This part joins a robot hand to its arm. Datum: the hand's end face is z = 0, on the wrist's axis.

- Arm: a socket for a 38 mm spigot, 8.5 mm deep, then a face for a 40 mm collar. Four M3 screws enter radially at z = 4.4, at 45 degrees to x and y.
- A 0.8 mm cover lies on the end, so start at z = 0.8.
- Palm frame: a flat foot, 23.4 mm square, at z = 13.5 with four M3 threads on a 24 mm circle, in line with the radial screws, and a sliding hole at (0, 9) for a 2 mm dowel, which is pressed into this part and stands out 3 mm.
- Circuit board: a T 1 mm thick, with a bar of 32 x 11 mm along x, centred on the axis, and a stem 10 mm wide down to y = -16, all corners rounded to 2.5 mm. Its underside is at z = 9.5, with M2 screws at (±13, 0) and (0, -13). Its terminal (15 x 7 mm, central) and a switch reaching y = -10 face the arm.

Worst load: 20 kg hung crosswise, 100 mm beyond the foot. Keep it light. 1,500 a year.

The outside is all round, so I turn it from 6061 bar and mill the rest. The spigot is 38 mm up to z = 8.5, then the 40 mm collar runs to 13.5.

The load gives 196 N × 0.1 m = 19.6 N m. If the foot tips on its edge, 11.7 mm off the axis, the far pair of screws works at 20.2 mm and takes under 490 N each, which M3 bears easily. They are countersunk from the arm's end, so nothing stands under the cover.

Both sets of screws lie on the same diagonals. I leave four spokes there, 8.6 mm wide, and pocket the metal between them to z = 6.5, with a 2 mm rim under the spigot's skin. The radial threads are 3.5 mm deep, in the spokes.

From the palm side, a T-shaped recess with 0.3 mm of play all round takes the board. The floor left between is 3 mm, and the M2 threads use all of it. One stepped window passes terminal and switch. At the terminal it is 17 x 7.6 mm, with 1.6 mm corner radii: in an opening of 16 x 7.4 mm these would overlap the terminal's square corners by 0.18 mm, and here they clear them by 0.17 mm. I ask the cover's designer for the same opening, with the same radii.

The part in CadQuery (millimetres):

```python
"""Wrist flange."""

import math
import cadquery as cq

PALM_BASE = 13.5
COLLAR_D, SPIGOT_D, SPIGOT_H = 40, 38, 8.5
MOUNT_HOLE_Z, MOUNT_THREAD = 4.4, 3.5
WRIST_COVER_T = 0.8
WRIST_SCREW_R, WRIST_ANGLES = 12, (45, 135, 225, 315)
WRIST_WEB = (6.5, 9.5)  # floor between the lightening pockets and the board's recess
WRIST_WINDOW = (17, 7.6)  # its rounded corners clear the terminal's square ones
WRIST_BOARD_SCREWS = [(-13, 0), (13, 0), (0, -13)]
WRIST_DOWEL = (0, 9)
PIN_D = 2
PRESS = 0.02
PIN_SEAT = PIN_D - PRESS
LEAD_IN = 0.3  # chamfer at the mouth of the dowel's seat
DRILL_POINT = 0.3  # of its diameter


def hole(at, along, d, depth, **more):
    """A drilled hole: d is the drill, depth that of its point; more may be "ream", "countersink", or "tap" with "tap_depth" and "pitch"."""
    return dict(at=tuple(at), along=tuple(along), d=d, depth=depth, **more)


def seat(at, along, d, depth, **more):
    """A reamed hole with a lead-in at its mouth."""
    return hole(at, along, math.floor((d - 0.15) * 10) / 10, depth, ream=d, countersink=round(d + 2 * LEAD_IN, 1), **more)


def turn(profile):
    """The solid that (radius, z) points give about Z."""
    return cq.Workplane("XZ").polyline(profile).close().revolve(360, (0, 0), (0, 1))


def drill(part, holes):
    """Takes the holes out of the part."""
    for h in holes:
        plane, d = cq.Plane(cq.Vector(h["at"]), None, cq.Vector(h["along"])), h.get("ream", h["d"])
        profile = [(0, 0), (d / 2, 0), (d / 2, h["depth"] - DRILL_POINT * d), (0, h["depth"])]
        if "tap" in h:
            profile[1:2] = [(h["tap"] / 2, 0), (h["tap"] / 2, h["tap_depth"]), (d / 2, h["tap_depth"])]
        if "countersink" in h:
            profile[1:2] = [(h["countersink"] / 2, 0), (profile[1][0], h["countersink"] / 2 - profile[1][0])]
        part = part.cut(turn(profile).val().moved(plane.location))
    return part


def on_circle(radius, angle):
    return radius * math.cos(math.radians(angle)), radius * math.sin(math.radians(angle))


MOUNT_HOLES = [hole((*on_circle(SPIGOT_D / 2, a), MOUNT_HOLE_Z), on_circle(-1, a) + (0,), 2.5, 6.6, tap=3, tap_depth=MOUNT_THREAD) for a in WRIST_ANGLES]
FLANGE_HOLES = [*(hole((*on_circle(WRIST_SCREW_R, a), WRIST_COVER_T), (0, 0, 1), 3.4, 14.5, countersink=7.5) for a in WRIST_ANGLES),
                *(hole((*p, WRIST_WEB[1]), (0, 0, -1), 1.6, 4.5, tap=2, tap_depth=3.4) for p in WRIST_BOARD_SCREWS),
                seat((*WRIST_DOWEL, PALM_BASE), (0, 0, -1), PIN_SEAT, 4.4)]
FLANGE_PROFILE = [(0, WRIST_COVER_T), (SPIGOT_D / 2 - 0.2, WRIST_COVER_T), (SPIGOT_D / 2, WRIST_COVER_T + 0.2), (SPIGOT_D / 2, SPIGOT_H), (COLLAR_D / 2 - 0.3, SPIGOT_H),
                  (COLLAR_D / 2, SPIGOT_H + 0.3), (COLLAR_D / 2, PALM_BASE - 0.4), (COLLAR_D / 2 - 0.4, PALM_BASE), (0, PALM_BASE)]


def wrist_cross(play, height):
    """The room of the wrist board, between the four screws."""
    arm, stem, wide = 16 + play, 5 + play, 5.5 + play
    points = [(-arm, wide), (-arm, -wide), (-stem, -wide), (-stem, -arm), (stem, -arm), (stem, -wide), (arm, -wide), (arm, wide)]
    return cq.Workplane("XY").polyline(points).close().extrude(height).edges("|Z").fillet(2.5)


def wrist_window(height):
    """The opening for the terminal and the bus switch."""
    terminal = cq.Workplane("XY").rect(*WRIST_WINDOW).extrude(height).edges("|Z").fillet(1.6)
    switch = cq.Workplane("XY").center(0, -5).rect(8.4, 10.6).extrude(height).edges("|Z").fillet(1.6)
    return terminal.union(switch)


holes = FLANGE_HOLES + MOUNT_HOLES

# between the four spokes
pockets = (
    cq.Workplane("XY")
    .circle(SPIGOT_D / 2 - 2)
    .extrude(WRIST_WEB[0])
    .rotate((0, 0, 0), (0, 0, 1), WRIST_ANGLES[0])  # keeps the seam within a spoke
    .cut(cq.Workplane("XY").rect(WRIST_WINDOW[0] + 3, WRIST_WINDOW[1] + 2).extrude(WRIST_WEB[0]))
)
for angle in WRIST_ANGLES[:2]:
    spoke = cq.Workplane("XY").rect(SPIGOT_D, 8.6).extrude(WRIST_WEB[0])
    pockets = pockets.cut(spoke.rotate((0, 0, 0), (0, 0, 1), angle))
pockets = pockets.edges("|Z").fillet(1.6)

flange = (
    turn(FLANGE_PROFILE)
    .cut(pockets)
    .cut(wrist_window(PALM_BASE))
    .cut(wrist_cross(0.3, 5).translate((0, 0, WRIST_WEB[1])))
)

result = drill(flange, holes)
```
